Clamped with 1,370 N between two steel plates, this disc holds a motor's shaft at 30 Nm, and when the brake releases it must float free in a total gap of 0.2 mm, at about 120 °C. From its front face and axis, the front plate has a 68 mm bore, the plate 6 mm behind it has a 53 mm recess, and three fixed posts leave a 96 mm circle free; the shaft's hub runs right through with 32 involute teeth of module 1.5 and 20°, 51 mm over the tips and 0.05 mm thinner than half the pitch. Production is 4,000 a year.

The whole disc is one phenolic moulding, so there is no lining to bond on. A weighed charge is pressed in a hot mould that parts at mid-thickness, with rim and bore drafted 0.7° both ways.

At 94 mm across it clears the posts by 1 mm and has a mean friction radius of 39 mm. Holding 30 Nm on two faces then needs a friction value of 30 / (2 × 1,370 × 0.039) = 0.28. On the smaller face the pressure is 1,370 N over 3,300 mm², or 0.4 MPa.

Thickness sets the free gap, so 0.4 mm is faced off each side, to 6 mm within 0.02 mm.

The teeth are broached after moulding, with spaces 0.05 mm wide of nominal, so the disc slides along the hub. 30 Nm at 24 mm radius is 1,250 N, or 39 N a tooth if all share. That is light enough for plastic teeth.

The part in CadQuery (millimetres):

```python
"""Friction disc. Faced on both sides, since its thickness sets the air gap; the teeth are broached."""

from math import acos, cos, degrees, radians, sin, tan
import cadquery as cq

SKIM = 0.4  # stock for machining, on both faces and in the bore
BRAKE_D = 115
DISC_T = 6
DISC_D = 94
DISC_DRAFT = 0.7
MODULE = 1.5
TEETH = 32
DISC_BACKLASH = 0.05
DISC_BORE = MODULE * (TEETH - 1.5)


def polar(r, angle):
    return r * cos(radians(angle)), r * sin(radians(angle))


def lean(height, angle):
    return height * tan(radians(angle))


def spline_teeth(root, tip, thinner):
    """Involute teeth of 20 degrees between two radii, so much thinner than half a pitch."""
    pitch = MODULE * TEETH / 2
    base = pitch * cos(radians(20))
    roll = lambda r: tan(acos(base / max(r, base))) - acos(base / max(r, base))
    half = lambda r: 90 / TEETH + degrees(roll(pitch) - roll(r) - thinner / 2 / pitch)
    step = 360 / TEETH
    teeth = cq.Workplane("XY").moveTo(*polar(root, -half(root)))
    for k in range(TEETH):
        middle = step * k
        teeth = (
            teeth
            .threePointArc(polar(pitch, middle - half(pitch)), polar(tip, middle - half(tip)))
            .threePointArc(polar(tip, middle), polar(tip, middle + half(tip)))
            .threePointArc(polar(pitch, middle + half(pitch)), polar(root, middle + half(root)))
            .threePointArc(polar(root, middle + step / 2), polar(root, middle + step - half(root)))
        )
    return teeth.close()


def disc_pressing():
    """Rim and bore are drafted both ways from the middle."""
    bore, rim, half = DISC_BORE / 2 - SKIM, DISC_D / 2, DISC_T / 2 + SKIM
    slope = lean(half, DISC_DRAFT)
    return (
        cq.Workplane("XZ")
        .polyline([
            (bore + slope, -SKIM),
            (rim - slope, -SKIM),
            (rim, DISC_T / 2),
            (rim - slope, DISC_T + SKIM),
            (bore + slope, DISC_T + SKIM),
            (bore, DISC_T / 2),
        ])
        .close()
        .revolve(360, (0, 0, 0), (0, 1, 0))
    )


def disc_teeth():
    return spline_teeth(DISC_BORE / 2, MODULE * (TEETH / 2 + 1.2), -DISC_BACKLASH)


disc = (
    disc_pressing()
    .intersect(cq.Workplane("XY").box(BRAKE_D, BRAKE_D, DISC_T, centered=(True, True, False)))
    .cut(disc_teeth().extrude(DISC_T))
)

result = disc
```
